- A toy wheel consists of a hub and a separate ring. This part is one of four spokes that join them on the outside.
- It mates with two pins, one in the hub and one in the ring, 12.73 mm apart. Each pin grips in a round 4.9 mm hole and stands 4.8 mm proud of a 6 mm collar, on which the part rests.
- Worst load: 15 N along its length when a child leans on the robot. The force acts in the middle of the ring, 5.5 mm behind the face that rests on the collars, so it also bends the part.
- A child presses it on by hand, both pins at once, and pulls it off again to rebuild.
- It should fit either way round, since nobody will sort spokes.
- Eight in each robot, 1.2 million a year.

At 1.2 million a year this must be a tiny, quick moulding with no slides. I use ABS, which gives elastically round the pins and can be pressed on again.

The shape is a slot 20.9 x 8.2 mm with a hole at each end, so the two ends are the same. It is 4.7 mm thick, which uses almost the whole pin. That leaves 1.65 mm of wall round the outer side of each hole.

The weakest section is across a hole, 3.3 x 4.7 mm net. The 15 N act 7.85 mm from its middle, which gives 118 N mm and about 10 MPa in bending, and 1 MPa more in tension. ABS stands about 40.

Solid plastic between the holes would sink and slow the cycle. A 5.2 mm square pocket from the inner face takes it out and leaves a 1.2 mm skin, and 1.3 mm of wall toward each hole. The pocket faces the wheel, so the visible side stays smooth.

CAD program (FreeCAD, mm):

```python
"""Link. Inner face on z = 0, the holes along x."""

import math
import FreeCAD as App
import Part
from FreeCAD import Vector

DRAFT = 1
WALL = 1.2
EDGE = 0.3
KIT_HOLE = 4.9
RING_PIN_R, RING_PHASE = 23.6, 49.3
HUB_PIN_R, HUB_PHASE = 10.9, 46
LINK_R, LINK_T = 4.1, 4.7
LINK_PITCH = math.dist((RING_PIN_R, 0), (HUB_PIN_R * math.cos(math.radians(RING_PHASE - HUB_PHASE)), HUB_PIN_R * math.sin(math.radians(RING_PHASE - HUB_PHASE))))
LINK_POCKET = 5.2


def outline(centres, r, z, start):
    """A wire of equal arcs about the centres, counterclockwise from the start angle, joined by lines."""
    step = 360 / len(centres)
    arcs = [Part.makeCircle(r, Vector(x, y, z), Vector(0, 0, 1), start + i * step, start + (i + 1) * step)
            for i, (x, y) in enumerate(centres)]
    edges = []
    for a, b in zip(arcs, arcs[1:] + arcs[:1]):
        edges += [a, Part.makeLine(a.valueAt(a.LastParameter), b.valueAt(b.FirstParameter))]
    return Part.Wire(edges)


def tapered(centres, r, height, start):
    """A solid on z = 0 that narrows upwards by the draft."""
    top_r = r - height * math.tan(math.radians(DRAFT))
    return Part.makeLoft([outline(centres, r, 0, start), outline(centres, top_r, height, start)], True, True)


def through_hole(d, length, mouth):
    """The room of a hole from z = 0 to length, with both mouths chamfered."""
    r = d / 2
    bottom = Part.makeCone(r + mouth, r, mouth)
    bore = Part.makeCylinder(r, length - 2 * mouth, Vector(0, 0, mouth))
    top = Part.makeCone(r, r + mouth, mouth, Vector(0, 0, length - mouth))
    return bottom.multiFuse([bore, top])


link = tapered([(-LINK_PITCH / 2, 0), (LINK_PITCH / 2, 0)], LINK_R, LINK_T, 90)
link = link.makeFillet(EDGE, [e for e in link.Edges if e.CenterOfMass.z > LINK_T - 0.01])

hole = through_hole(KIT_HOLE, LINK_T, 0.2)
for x in (-LINK_PITCH / 2, LINK_PITCH / 2):
    link = link.cut(hole.translated(Vector(x, 0, 0)))

c = LINK_POCKET / 2 - 0.8
link = link.cut(tapered([(c, c), (-c, c), (-c, -c), (c, -c)], 0.8, LINK_T - WALL, 0))

result = link
Part.show(result)
```
